- The part joins a drone's arm tube to its folding hinge; the arm swings 90° down.
- Datum: the joint face on the arm's axis, outward positive (mm).
- Arm: tube 25 x 1.5, starting at +4, with a hole for a 3 mm pin from below at +37.
- Fixed half: flat face 31 across, with a fork 7.0 wide and 12 deep, from 1.2 on one side of the axis to 5.8 on the other.
- The fork is cut flat 14 below the axis. The ledge that this leaves at its foot, at -12, is there to stop the folded arm.
- Hinge pin 4.97, 8 below the axis at -6. A 0.8 friction washer, 10 across, goes on each side. Springs in the fork's ear on the 1.2 side press on them with 1600 N.
- Clamping collar: its lip pulls inward at +4; bore 31.4, eye 25.4.
- Leads in an 8.6 sleeve cross the joint 3.8 above the axis, through a 12 bore in the fixed half.
- Loads: arm spread, 74 N upward at +340. Arm folded, 50 N sideways at the same point, with no lasting bend.
- Outdoor use, 1,800 a year.

Two load cases shape this part. Spread, the collar pulls a 4 mm flange against the fixed face, and the pin should carry nothing, so its hole is 5.1 mm and leaves it loose.

Folded, only the tongue holds the arm. With two washers in a 7.0 mm fork it can be 5 mm thick, and it is 10 mm wide. A 50 N push at 340 mm gives 17 N·m on 41.7 mm³, or 408 MPa. 6061 would bend, so the part is 7075-T6, which yields at 503; the pin's hole just beyond needs a test. It leaves 20.4 mm³, which yields at 10.3 N·m, so the washers must take the other 7 N·m before it. In a sharp corner at the tongue's root such knocks can start a crack, so both flanks have a 0.6 mm radius there, which clears the fork by 0.2 mm and the washers' rims by 0.4 mm. The skin of the radius still sees about 1.8 times the 408 MPa, which is past yield, so the test must look for cracks there too.

It is turned from bar, then the tongue is milled. A 21.8 mm spigot, 40 mm long, is bonded in the tube with 0.1 mm a side and pinned from below. Its 18.5 mm bore leaves a 1.65 mm wall, and the cable hole thins its top to 1.1 mm as far as +7, where it sees about 54 MPa under 74 N.

The 12 mm cable hole sits 3.8 mm high, in line with the fixed half's, and its mouth is chamfered for the leads. The flange is cut flat 14 mm below the axis, and this flat is the folded stop.

The model, in CadQuery:

```python
"""Knuckle."""

import cadquery as cq

LEAD_IN = 0.4
GLUE_GAP = 0.2
CABLE_BORE = 12
CABLE_RISE = 3.8
CABLE_CHAMFER = 0.7
NOSE_D = 31
HINGE_DROP = 8
HINGE_R = 6
TONGUE_R = 5
TONGUE_W = 5
TONGUE_FILLET = 0.6
HINGE_PIN = 5
KNUCKLE_FLANGE, SPIGOT_L, SPIGOT_BORE = 4, 40, 18.5
DOWEL_D = 3
DOWEL_AT = 33
PRESS = 0.02
SLIP = 0.1
ARM_D, ARM_WALL = 25, 1.5


def turned(*corners):
    """Revolves an outline of (diameter, z) corners about Z."""
    return (
        cq.Workplane("XZ")
        .polyline([(d / 2, z) for d, z in corners])
        .close()
        .revolve(360, (0, 0, 0), (0, 1, 0))
    )


def drill_point(d):
    return round(0.3 * d, 1)


def cable_mouth():
    """The chamfer that eases the leads into a cable bore whose mouth faces -Z; it runs out toward the tongue."""
    wide = CABLE_BORE + 2 * CABLE_CHAMFER
    return turned((0, 0), (wide, 0), (wide - 6, 3), (0, 3)).translate((0.1 - CABLE_CHAMFER - CABLE_RISE, 0, 0))


def knuckle_outline():
    spigot, end, c = ARM_D - 2 * ARM_WALL - GLUE_GAP, KNUCKLE_FLANGE + SPIGOT_L, LEAD_IN
    outside = [(spigot - 1, end), (spigot, end - 1), (spigot, KNUCKLE_FLANGE), (NOSE_D - 2 * c, KNUCKLE_FLANGE), (NOSE_D, KNUCKLE_FLANGE - c), (NOSE_D, 0)]
    floor = KNUCKLE_FLANGE + 3
    inside = [(0, 0), (0, floor - drill_point(SPIGOT_BORE)), (SPIGOT_BORE, floor), (SPIGOT_BORE, end - c), (SPIGOT_BORE + 2 * c, end)]
    return outside, inside


# Along Z from the joint face, +X down; the collar's lip bears behind its flange, and the flat under the flange is the stop
# The pin has play in the tongue, so that the faces and the collar bear the flight loads, and the pin none
# The tongue stands to one side of the middle, which leaves room for the springs, and has a friction washer bonded on each flank
# It alone takes a knock against the folded arm, so the knuckle is of 7075, and both flanks have a radius at their root
outside, inside = knuckle_outline()
tongue = (
    cq.Workplane("XZ")
    .moveTo(HINGE_DROP - TONGUE_R, 0)
    .lineTo(HINGE_DROP - TONGUE_R, -HINGE_R)
    .threePointArc((HINGE_DROP, -HINGE_R - TONGUE_R), (HINGE_DROP + TONGUE_R, -HINGE_R))
    .lineTo(HINGE_DROP + TONGUE_R, 0)
    .close()
    .extrude(-TONGUE_W)
)
flat = cq.Workplane("YZ", origin=(HINGE_DROP + HINGE_R, 0, 0)).rect(2 * NOSE_D, NOSE_D).extrude(NOSE_D)
cable_bore = cq.Workplane("XY", origin=(-CABLE_RISE, 0, 0)).circle(CABLE_BORE / 2).extrude(inside[2][1])
pin_hole = (
    cq.Workplane("XZ", origin=(HINGE_DROP, TONGUE_W, -HINGE_R))
    .circle((HINGE_PIN + SLIP) / 2)
    .extrude(2 * TONGUE_W)
)
dowel_hole = (
    cq.Workplane("YZ", origin=(0, 0, KNUCKLE_FLANGE + DOWEL_AT))
    .circle((DOWEL_D - PRESS) / 2)
    .extrude(ARM_D)
)

knuckle = (
    turned(*outside, *inside)
    .cut(flat)
    .cut(cable_bore)
    .cut(cable_mouth())
    .union(tongue)
    # The only straight edges along X are the roots of the tongue's flanks
    .edges("|X")
    .fillet(TONGUE_FILLET)
    .cut(pin_hole)
    .cut(dowel_hole)
)

result = knuckle
```
